- Middle body of a servo motor: holds the stator, joins the end castings and sheds 59 W of copper loss, and the iron loss, without a fan. 8,000 a year.
- Datum: rear face on the axis, z forward, y up. Front joint at z 75.
- Steel stator core: 120.2 (+0.06/−0.05) across, z 22.5 to 54, inserted from the rear; 95 °C with the housing at 85 °C; 9.55 N m.
- Spigots: front 117.98, 6.8 long; rear 119.98, 7 long.
- M6 bolts pass at x, y (−57.5, 35.5), (35.5, 57.5), (57.5, −35.5), (−35.5, −57.5). A 4 mm dowel at each end, at (35.5, −57.5).
- Top, y 65, takes a connector block 42.6 wide: M3 at z 27 ± 15.9, x ±15.9; 3 mm dowels at z 50.5, x ±16; M4 earth screw at z 39; 4 mm core pin at z 49; lead opening 12 x 21, R4.5, at z 16.
- M8 screws with 16 mm washers at x, y ±51.3 need access from behind.
- At most 130 square.

The section hardly changes along the length, so I extrude it in 6063-T6, saw it and bore it. Cooling grooves then need no machining.

The rear bore is 120 H7 up to z 54. There it steps to 118 H7, and that 1 mm shoulder stops the core. Interference is 0.115 mm at least. Warming takes 0.075, so the core stays tight.

Grooves are 4.4 wide at a pitch of 7. Their depth follows the round bore, from 2.5 through 4.5 to 6.5 mm, and leaves at least 3.4 mm of wall over the core. The outermost is only 2 deep, because on one side of each face a bolt hole lies under it. The top has just the outer two on each side, which leaves a flat pad for the connector block.

The corners are recessed to 42 mm from the centre lines and bevelled. That leaves 8.5 mm round each M8 screw, enough for its washer. Fine flutes line the recesses.

CAD program (CadQuery, mm):

```python
"""Housing. z = 0 is its rear face, +y its top."""

import math
import cadquery as cq

FRAME = 130  # across the flats of flange, housing and rear bracket
LEAD_IN = 0.8  # chamfer of spigots and large bores
LIGHT_FIT = 0.02  # the core pin's hole is so much smaller than the pin
CLEAR = {2.5: 2.9, 3: 3.4, 4: 4.5, 6: 6.6, 8: 9}  # ISO 273 medium
DRILL_POINT = 140
FLANGE_THICK = 13
HOUSING_L = 75
HOUSING_X = -FLANGE_THICK - HOUSING_L  # its rear face
NOTCH, NOTCH_BEVEL, NOTCH_R = 42, 6.5, 1.5  # the recessed corners
GROOVE_W, GROOVE_FIRST, GROOVE_PITCH, GROOVE_R = 4.4, 13.5, 7, 0.8
GROOVE_DEPTHS = (2.5, 4.5, 6.5, 2)  # from the middle of a face outward; the top has the outer two only
PANEL_W, PANEL_DEPTH = 17, 1
FLUTE_R, FLUTE_DEPTH, FLUTE_PITCH, WALL_FLUTES, BEVEL_FLUTES = 0.5, 0.35, 1.5, 9, 5
FRONT_BORE, STATOR_OD = 118, 120
BOLT_OUT, BOLT_SIDE = 57.5, 35.5
BOLTS = [(-BOLT_OUT, BOLT_SIDE), (BOLT_SIDE, BOLT_OUT), (BOLT_OUT, -BOLT_SIDE), (-BOLT_SIDE, -BOLT_OUT)]  # one to a face
DOWEL_AT = (BOLT_SIDE, -BOLT_OUT)
DOWEL_D = 4
DOWEL_IN = 6
WINDOW_X, WINDOW_L, WINDOW_W, WINDOW_R = -72, 12, 21, 4.5  # for the phase plug, behind the stack's seat
EARTH_X = -49
POWER_X, POWER = -61, (41.3, 31.8, 34.9, 30, 31.8, 3.6, 5.2)  # MS3102A22-22P, 1 3/8-18 UNEF
BLOCK_DOWELS = [(23.5, 16), (23.5, -16)]
BLOCK_DOWEL_D = 3
BLOCK_DOWEL_IN = 3.5
STACK_FRONT_X = -34
KEY_PIN_AT = (-39, 0)


def square(pitch):
    return [(sx * pitch / 2, sy * pitch / 2) for sx, sy in ((1, 1), (-1, 1), (-1, -1), (1, -1))]


def four_times(points):
    """The points, repeated at each quarter turn about z."""
    turned = []
    for _ in range(4):
        turned += points
        points = [(-y, x) for x, y in points]
    return turned


def revolved(points):
    """A section of (radius, z) points, revolved about z."""
    return cq.Workplane("XZ").polyline(points).close().revolve(360, (0, 0, 0), (0, 1, 0))


def point_length(d):
    return d / 2 / math.tan(math.radians(DRILL_POINT / 2))


def drilled(d, depth):
    """A blind hole from z = 0 down, with the drill's point."""
    return revolved([(0, 0), (d / 2, 0), (d / 2, -depth), (0, -depth - point_length(d))])


STATOR_STOP = STACK_FRONT_X - HOUSING_X
HOUSING_BORE = [(STATOR_OD / 2 + LEAD_IN, 0), (STATOR_OD / 2, 2 * LEAD_IN), (STATOR_OD / 2, STATOR_STOP), (FRONT_BORE / 2, STATOR_STOP),
                (FRONT_BORE / 2, HOUSING_L - 2 * LEAD_IN), (FRONT_BORE / 2 + LEAD_IN, HOUSING_L)]
BLOCK_SCREWS = square(POWER[1])


def body_outline():
    """The square with its four recessed corners, which housing and bracket share."""
    corner = [(FRAME / 2, NOTCH), (NOTCH + NOTCH_BEVEL, NOTCH), (NOTCH, NOTCH + NOTCH_BEVEL), (NOTCH, FRAME / 2)]
    return cq.Workplane("XY").polyline(four_times(corner)).close()


def extruded_housing():
    """The extruded profile."""
    face, proud = FRAME / 2, FLUTE_R - FLUTE_DEPTH
    all_faces, not_top = (0, 90, 180, 270), (180, 270, 360)
    body = body_outline().extrude(HOUSING_L).edges("|Z").fillet(NOTCH_R)

    for k, depth in enumerate(GROOVE_DEPTHS):
        grooves = (
            cq.Workplane("XY")
            .pushPoints([(face, side * (GROOVE_FIRST + k * GROOVE_PITCH)) for side in (1, -1)])
            .rect(2 * depth, GROOVE_W)
            .extrude(HOUSING_L)
        )
        for angle in all_faces if k > 1 else not_top:
            body = body.cut(grooves.rotate((0, 0, 0), (0, 0, 1), angle))
    # the grooves' edges all lie nearer the middle of a face than the recessed corners
    body = (
        body.edges("|Z")
        .filter(lambda e: min(abs(e.Center().x), abs(e.Center().y)) < NOTCH - 2 * NOTCH_R)
        .fillet(GROOVE_R)
    )

    panel = (
        cq.Workplane("XY")
        .center(face, 0)
        .rect(2 * PANEL_DEPTH, PANEL_W)
        .extrude(HOUSING_L)
        .edges("|Z")
        .fillet(GROOVE_R)
    )
    for angle in not_top:
        body = body.cut(panel.rotate((0, 0, 0), (0, 0, 1), angle))

    wall = [(NOTCH + proud, NOTCH + NOTCH_BEVEL + (k + 1) * FLUTE_PITCH) for k in range(WALL_FLUTES)]
    middle = NOTCH + NOTCH_BEVEL / 2 + proud / math.sqrt(2)
    steps = [(k - (BEVEL_FLUTES - 1) / 2) * FLUTE_PITCH / math.sqrt(2) for k in range(BEVEL_FLUTES)]
    flutes = [*wall, *[(y, x) for x, y in wall], *[(middle + s, middle - s) for s in steps]]
    body = body.cut(cq.Workplane("XY").pushPoints(four_times(flutes)).circle(FLUTE_R).extrude(HOUSING_L))
    return body.cut(cq.Workplane("XY").pushPoints(BOLTS).circle(CLEAR[6] / 2).extrude(HOUSING_L))


top = cq.Plane(origin=(0, FRAME / 2, -HOUSING_X), xDir=(0, 0, 1), normal=(0, 1, 0))
wall = FRAME / 2 - STATOR_OD / 2

housing = extruded_housing().cut(revolved([(0, 0), *HOUSING_BORE, (0, HOUSING_L)]))

window = (
    cq.Workplane(top)
    .center(WINDOW_X, 0)
    .rect(WINDOW_L, WINDOW_W)
    .extrude(-2 * wall)
    .edges("|Y")
    .fillet(WINDOW_R)
)
housing = housing.cut(window)
for points, d in (
    ([(POWER_X + x, y) for x, y in BLOCK_SCREWS], 3),
    ([(EARTH_X, 0)], 4),
    ([KEY_PIN_AT], DOWEL_D - LIGHT_FIT),
):
    housing = housing.cut(cq.Workplane(top).pushPoints(points).circle(d / 2).extrude(-2 * wall))

block_dowel_hole = drilled(BLOCK_DOWEL_D, BLOCK_DOWEL_IN + 1).val()
housing = housing.cut(
    cq.Workplane(top)
    .pushPoints([(POWER_X + x, y) for x, y in BLOCK_DOWELS])
    .eachpoint(lambda loc: block_dowel_hole.moved(loc), True)
)

dowel_hole = drilled(DOWEL_D, DOWEL_IN + 1)
housing = housing.cut(dowel_hole.translate((*DOWEL_AT, HOUSING_L)))
housing = housing.cut(dowel_hole.rotate((0, 0, 0), (1, 0, 0), 180).translate((*DOWEL_AT, 0)))

result = housing
```
